Inside a robot joint, one part carries the sensors, brake magnet and electronics above the motor, and draws heat from the electronics into the case. Angles and radii are from the joint axis, heights from its underside; sizes in mm.

- Case: four M3 posts on Ø97 from 45°, bore Ø108.
- Bearing: Ø26 × 5, z −3 to 2, lightly loaded. Its axle runs on upward through the part, with a Ø22 hub that stands on the inner ring and turns with it.
- Circuit board: three M2.5 standoffs at radius 41; 22°, 157°, 295°. Its heat pad, 18 × 26, lies at radius 33, 270°.
- Sensors: M2 pairs 12 apart, 28.5 out at 203° (below) and 24 out at 92° (above).
- Brake magnet: M8 × 0.75 nose, 3 long, 46 out at 180°.
- Wire guide at 0°: a blade 14 wide passes down from 46 outward; M2 screws 46.25 out, 10 either side.
- Leads with plugs come up at 203° and 270°, near the wall.

Needed: 9,000 a year.

Everything mounts on one level, so a flat blank does the job: 5052-H32 sheet, 3 mm thick, with the bearing seat and threads machined afterwards. Aluminium carries the heat from the pad to the four posts. Three millimetres takes the whole nose of the brake magnet, four turns of its fine thread, and gives the M2 and M2.5 screws enough grip without nuts.

The disc is Ø107.4, which drops into the Ø108 bore. The bearing sits 2 mm deep against a 1 mm lip; that is short for a 5 mm bearing, but it only centres a lightly loaded axle.

The ways for the leads are notches in the edge, not holes, so that a lead is laid in sideways with its plug on. The wire guide's slot is 15 mm wide and also open to the edge. The corners at the rim are rounded to 1.5 mm.

CAD program (FreeCAD, mm):

```python
"""Large plate."""

import math
import FreeCAD as App
import Part
from FreeCAD import Vector

PILOT_PLAY = 0.04
PLATE = 3
SOLENOID_NOSE = 8
HEAD_OVERLAP, HEAD_HOLES = 4.5, ((9, -6), (9, 6))  # encoder read heads
GUIDE_BLADE = 14
GUIDE_FOOT = (5.5, 24, 2)
GUIDE_SCREWS = 20
ROUNDING = 1.5


class Module:
    """One size of joint. Its origin is where its own axis (z, toward the cap) crosses the axis of its side port (x)."""

    def __init__(self, post_r, posts, axle_bearing, guide_wall, pin_r, pin_angle, plate_r, disc_r, ring_r,
                 motor_head, joint_head, motor_leads, wire_r, board_screw_r, board_screws):
        self.post_r, self.posts = post_r, posts
        self.pin_r, self.pin_angle = pin_r, pin_angle
        self.plate_r, self.disc_r, self.ring_r = plate_r, disc_r, ring_r
        self.motor_head, self.joint_head = motor_head, joint_head
        self.motor_leads, self.wire_r = motor_leads, wire_r
        self.board_screw_r, self.board_screws = board_screw_r, board_screws
        self.plate_seat_r = (axle_bearing[1] + PILOT_PLAY) / 2
        self.guide_r = pin_r + guide_wall


LARGE = Module(
    post_r=48.5, posts=(45, 135, 225, 315),
    axle_bearing=(17, 26, 5), guide_wall=3,
    pin_r=46, pin_angle=180,
    plate_r=53.7, disc_r=24, ring_r=19.5, motor_head=203, joint_head=92, motor_leads=270, wire_r=50,
    board_screw_r=41, board_screws=(22, 157, 295))


def polar(r, angle, z=0):
    return Vector(r * math.cos(math.radians(angle)), r * math.sin(math.radians(angle)), z)


def circle_of(r, angles, z=0):
    return [polar(r, a, z) for a in angles]


def section(*points):
    """Half of a round piece, from (radius, z) corners."""
    corners = [Vector(r, 0, z) for r, z in points]
    return Part.Face(Part.makePolygon(corners + corners[:1]))


def head_screws(j):
    """Screws of the motor's read head under the plate, and of the joint's on it."""
    return [App.Rotation(Vector(0, 0, 1), angle).multVec(Vector(r - HEAD_OVERLAP + x, y, 0))
            for angle, r in ((j.motor_head, j.disc_r), (j.joint_head, j.ring_r)) for x, y in HEAD_HOLES]


def guide_screws(j):
    return [Vector(j.guide_r - GUIDE_FOOT[0] / 2, y * GUIDE_SCREWS / 2, 0) for y in (-1, 1)]


def arc(start, middle, end):
    return Part.Arc(start, middle, end).toShape()


def line(start, end):
    return Part.LineSegment(start, end).toShape()


def rounded_corner(centre, toward):
    """Start, middle and end of the rounding from the rim into a notch."""
    out = Vector(centre).normalize()
    side = (toward - centre).normalize()
    return centre + out * ROUNDING, centre + (out + side).normalize() * ROUNDING, centre + side * ROUNDING


def wire_way(j, angle, r):
    """Edges of a round notch in the rim, with its first and last points."""
    d, rim, reach = j.wire_r + 2, j.plate_r - ROUNDING, r + ROUNDING
    spread = math.degrees(math.acos((d ** 2 + rim ** 2 - reach ** 2) / (2 * d * rim)))
    a = rounded_corner(polar(rim, angle - spread), polar(d, angle))
    b = rounded_corner(polar(rim, angle + spread), polar(d, angle))
    edges = [arc(*a), arc(a[2], polar(d - r, angle), b[2]), arc(b[2], b[1], b[0])]
    return edges, a[0], b[0]


def plate_outline(j):
    # ways for the wires
    head, head_start, head_end = wire_way(j, j.motor_head, 5.5)
    leads, leads_start, leads_end = wire_way(j, j.motor_leads, 6.5)

    # slot for the guide's blade
    x, y = j.pin_r - 0.5, (GUIDE_BLADE + 1) / 2
    corner_y = y + ROUNDING
    corner_x = math.sqrt((j.plate_r - ROUNDING) ** 2 - corner_y ** 2)
    low = rounded_corner(Vector(corner_x, -corner_y, 0), Vector(corner_x, 0, 0))
    high = rounded_corner(Vector(corner_x, corner_y, 0), Vector(corner_x, 0, 0))
    inner = x + ROUNDING
    k = ROUNDING * (1 - math.sqrt(0.5))
    p1, p2 = Vector(inner, -y, 0), Vector(x, -y + ROUNDING, 0)
    p3, p4 = Vector(x, y - ROUNDING, 0), Vector(inner, y, 0)
    slot = [arc(*low),
            line(low[2], p1),
            arc(p1, Vector(x + k, -y + k, 0), p2),
            line(p2, p3),
            arc(p3, Vector(x + k, y - k, 0), p4),
            line(p4, high[2]),
            arc(high[2], high[1], high[0])]

    edges = [arc(high[0], polar(j.plate_r, 90), head_start)] + head
    edges += [arc(head_end, polar(j.plate_r, (j.motor_head + j.motor_leads) / 2), leads_start)] + leads
    edges += [arc(leads_end, polar(j.plate_r, 315), low[0])] + slot
    return Part.Face(Part.Wire(edges))


j = LARGE

outline, seat = plate_outline(j), j.plate_seat_r
piece = outline.extrude(Vector(0, 0, PLATE))
bore = section((0, 0), (seat + 0.3, 0), (seat, 0.3), (seat, PLATE - 1), (seat - 1.5, PLATE - 1), (seat - 1.5, PLATE), (0, PLATE))
piece = piece.cut(bore.revolve(Vector(0, 0, 0), Vector(0, 0, 1), 360))

holes = [(p, 1.6) for p in circle_of(j.post_r, j.posts)]
holes += [(p, 2.5 / 2) for p in circle_of(j.board_screw_r, j.board_screws)]
holes += [(p, 2 / 2) for p in head_screws(j) + guide_screws(j)]
holes += [(polar(j.pin_r, j.pin_angle), SOLENOID_NOSE / 2)]
piece = piece.cut([Part.makeCylinder(r, PLATE, p) for p, r in holes])

result = piece
Part.show(result)
```
